- Purpose: front bumper of a 16 kg underwater robot. It must meet an obstacle before the camera dome does.
- Coordinates: x from the centre line, y aft from the robot's middle, z up from the ground.
- Dome: tip at y −278, z 100. Its ring reaches down to z 70.
- Keel plate: top at z 16, front edge at y −236, holes of 4.5 at x ±24, y −228.
- Lamp pods: a tongue 22 wide and 10 high points inward from each, x ±188 to ±168, centred on y −296, z 80. Each has an upright 2.7 mm hole at x ±178, y −296, for a 3.5 mm tapping screw from below.
- Two thrusters at x ±140, y −217, z 68 blow forward and inward at 45°, through throats of 39.2 radius. Their jets must pass.
- Housing's end cap: face at y −148, 140 across, axis at z 92. It may take part of a blow.
- Blow: 1 kN from ahead.
- Floods; salt water. 60 a year.

The bar has to cross the bow, and both jets cross it. A channel of R42 on each jet's axis, 2.8 mm wider than the throat, runs through the bar. Under it a solid strap, up to 10 mm thick, lies level with the keel's top and joins the middle to the ends.

The front stands at y −292, 14 mm ahead of the dome, and the top stays 2 mm under the dome's ring. That guards the dome from a wall or an upright post. A rod's end or a short ledge at z 75 to 125 passes over the bar, whose middle ends at z 68, and strikes the dome first: here the bar misses its need. A cracked dome floods the housing, battery and all.

No guard on the bar cures this and spares the camera, which looks ahead from y −267 with a picture of 110° and tilts about y −253, z 100:
- A post of 8 mm on the centre line, with its back at y −282, hides 2 × atan(4 / 15) = 30° in the middle of the picture when the camera looks level, and still 2 × atan(4 / 27) = 17° when it looks 45° down.
- A beam above the channels, at y −297 and from z 112 up, cuts the view upward from atan(31 / 16) = 63°, where the foredeck's edge ends it on the centre line, to atan(12 / 44) = 15°.
- Posts outside the picture stand 2 × 15 × tan 55° = 43 mm apart at y −282. There they are in the jets' channels up to z 86, and a rod's end still passes between them.

A dome further back helps only in part. With 20 mm more, it is safe from stubs that stand out up to 34 mm from an upright post, instead of 14, or 78 mm from a flat wall, instead of 58, as a wall meets the lamps first, at y −336. But the view upward falls to atan(31 / 36) = 41°, and a longer rod still reaches the dome.

So the miss stays open, and the lead engineer must choose: a dome further back, a guard in the picture, or a robot that is kept away from rods and ledges. Until then it must be kept away from them.

Two buffers of 10 × 14 mm run aft and stop 3 mm short of the end cap. A light touch stays in the bar. In a hard one they meet the cap with their ends, which are rounded by 2 mm above and below and so bear on 10 × 10 mm each: 1,000 / 200 = 5 MPa, or 10 MPa if one takes it all. PA12 stands over 40.

Channels, hollow and buffers in one piece call for powder printing, in PA12. The walls are 3 mm. Each of the three chambers has a 4 mm vent on top and drains of 6 mm below, which also let the powder out. Sockets take the pods' tongues, with a screw in each.

The part in CadQuery (millimetres):

```python
"""Bow bar. Three flooded chambers; between them it passes under the bow drives' jets as a solid strap."""

import math
import cadquery as cq

SIDES = (1, -1)
CLEAR = {2: 2.4, 2.5: 2.9, 2.9: 3.4, 3: 3.4, 3.5: 4, 4: 4.5, 4.2: 4.5, 5: 5.5, 6: 6.6, 10: 10.2}  # clearance holes
PILOT = {2.2: 1.7, 2.9: 2.3, 3.5: 2.7, 4.2: 3.2}  # for tapping screws
WALL = 3
SEAM = 0.5
DRIVE_X, DRIVE_Y, DRIVE_Z, DRIVE_ANGLE = 140, 217, 68, 45
PAD_X = 52
KEEL_TOP = DRIVE_Z - PAD_X
BAR_ROWS = [(0, -292, -216, 44, 68, 24), (40, -293, -220, 44, 68, 28), (85, -299, -226, 48, 71, 38), (120, -306, -244, 54, 77, 38), (160, -315, -280, 64, 88, 8), (188, -318, -274, 68, 94, 0)]  # x, y0, y1, z0, z1, chin
CHIN_SHARES = (0, 0.1, 0.7, 1, 0)  # of the chin's depth, from the bar's front to its back: the underside rakes down to the keel
JET_R, JET_L, JET_EDGE = 42, 200, 2  # a channel through the bar for each bow drive's jet, wider than the throat
BAR_POST_D, BAR_VENT_Y, BAR_DRAIN_D, BAR_DRAINS = 12, -258, 6, [(60, -243), (124, -264)]  # each chamber has its vent and drain
BAR_END, BAR_POSTS = BAR_ROWS[-1][0], [(s * 24, -228) for s in SIDES]
BUFFER_W, BUFFER_Z, BUFFER_GAP = 10, (46, 60), 3  # the bar is the bumper: under a blow, two buffers meet the front cap
TONGUE, TONGUE_Y, TONGUE_Z, TONGUE_SCREW_X = (20, 22, 10), -296, 80, 178
TUBE_FRONT = -140
CAP_T = 8


def polar(r, angle):
    return r * math.cos(math.radians(angle)), r * math.sin(math.radians(angle))


def block(x, y, z):
    """A box between the limits x, y and z."""
    return cq.Workplane("XY", origin=(min(x), min(y), min(z))).box(*(abs(b - a) for a, b in (x, y, z)), centered=False)


def pegs(places, z, d, length):
    """Upright pegs that start at height z; a negative length goes down."""
    return cq.Workplane("XY", origin=(0, 0, z)).pushPoints(places).circle(d / 2).extrude(length)


def fair(rows, count):
    """Rows at even steps, on curves through the given ones that never overshoot them."""
    rates = [[(v - u) / (b[0] - a[0]) for u, v in zip(a, b)] for a, b in zip(rows, rows[1:])]
    slopes = [rates[0], *([2 * p * q / (p + q) if p * q > 0 else 0 for p, q in zip(a, b)] for a, b in zip(rates, rates[1:])), rates[-1]]
    out = []
    for i in range(count):
        s = rows[0][0] + i * (rows[-1][0] - rows[0][0]) / (count - 1)
        k = max(j for j in range(len(rows) - 1) if rows[j][0] <= s + 1e-9)
        h = rows[k + 1][0] - rows[k][0]
        t = (s - rows[k][0]) / h
        out.append([(1 + 2 * t) * (1 - t) ** 2 * a + t * (1 - t) ** 2 * h * p + t * t * (3 - 2 * t) * b + t * t * (t - 1) * h * q for a, b, p, q in zip(rows[k], rows[k + 1], slopes[k], slopes[k + 1])])
    return out


def across(rows):
    """Rows from the centre line to port, with their mirror image to starboard."""
    return [(-r[0], *r[1:]) for r in rows[:0:-1]] + rows


def jet(side, r):
    """The jet of one bow drive, as a rod of radius r."""
    c, s = polar(1, DRIVE_ANGLE)
    plane = cq.Plane(origin=(side * DRIVE_X, -DRIVE_Y, DRIVE_Z), xDir=(0, 0, 1), normal=(-side * s, -c, 0))
    return cq.Workplane(plane).circle(r).extrude(JET_L)


def bar_section(x, y0, y1, z0, z1, chin=0, inset=0):
    """A full oval across the bow bar; the chin draws its lower half down toward the back."""
    y, z, w, h = (y0 + y1) / 2, (z0 + z1) / 2, (y1 - y0) / 2 - inset, (z1 - z0) / 2 - inset

    def half(s, drop):
        shape = ((1, 0), (0.8, 0.74), (0, 1), (-0.8, 0.74), (-1, 0))
        points = [cq.Vector(x, y + s * u * w, z + s * v * h - k * drop) for (u, v), k in zip(shape, CHIN_SHARES)]
        tangents = [cq.Vector(0, 0, s * h), cq.Vector(0, 0, -s * h + drop)]
        return cq.Edge.makeSpline(points, tangents=tangents, parameters=[0, 0.8, 2, 3.2, 4], scale=False)

    return cq.Wire.assembleEdges([half(1, 0), half(-1, max(chin - inset, 0))])


rows, socket = fair(across(BAR_ROWS), 21), BAR_END - TONGUE[0] - 1
floor = DRIVE_Z - JET_R
(low, high), stop = BUFFER_Z, TUBE_FRONT - CAP_T - BUFFER_GAP

room = cq.Workplane(obj=cq.Solid.makeLoft([bar_section(*row, WALL) for row in rows]))
room = room.intersect(block((4 - socket, socket - 4), (-400, 0), (floor, 100)))
for s in SIDES:
    room = room.cut(jet(s, JET_R + WALL))
for x, y in BAR_POSTS:
    room = room.cut(block((x - BAR_POST_D / 2, x + BAR_POST_D / 2), (y - BAR_POST_D / 2, 0), (0, 100)))

bar = cq.Workplane(obj=cq.Solid.makeLoft([bar_section(*row) for row in rows]))
for s in SIDES:
    bar = bar.cut(jet(s, JET_R))
bar = bar.faces("%CYLINDER").edges().fillet(JET_EDGE)
bar = bar.cut(block((-BAR_END, BAR_END), (-400, 0), (0, KEEL_TOP)))
bar = bar.union(pegs(BAR_POSTS, KEEL_TOP, BAR_POST_D, 41))
for x, y in BAR_POSTS:
    buffer = (
        cq.Workplane("YZ", origin=(x - BUFFER_W / 2, 0, 0))
        .polyline([(y, low - 18), (y + 28, low), (stop, low), (stop, high), (y, high)])
        .close()
        .extrude(BUFFER_W)
        .edges(cq.selectors.NearestToPointSelector((x, y + 28, low)))
        .fillet(20)
        .edges("|X and >Y")
        .fillet(2)
    )
    bar = bar.union(buffer)
bar = bar.cut(room)
bar = bar.cut(pegs(BAR_POSTS, KEEL_TOP, PILOT[4.2], 18))
for s in SIDES:
    bar = bar.cut(block((s * socket, s * (BAR_END + 1)), (TONGUE_Y - TONGUE[1] / 2 - SEAM, TONGUE_Y + TONGUE[1] / 2 + SEAM), (TONGUE_Z - TONGUE[2] / 2, TONGUE_Z + TONGUE[2] / 2 + SEAM)))
screws = [(s * TONGUE_SCREW_X, TONGUE_Y) for s in SIDES]
bar = bar.cut(pegs(screws, TONGUE_Z, CLEAR[3.5], -30))
bar = bar.cut(pegs(screws, TONGUE_Z - TONGUE[2] / 2 - 4, 8, -30))
x, y0, y1, _, top, _ = BAR_ROWS[-2]
bar = bar.cut(pegs([(s * x, (y0 + y1) / 2) for s in SIDES], top + 2, 4, -(2 * WALL + 2)))  # air vents at the hollow's highest points
bar = bar.cut(pegs([(0, BAR_VENT_Y)], BAR_ROWS[0][4] + 2, 4, -(2 * WALL + 2)))
bar = bar.cut(pegs([(s * x, y) for s in SIDES for x, y in BAR_DRAINS], floor + 1, BAR_DRAIN_D, -floor))  # drains

result = bar
```
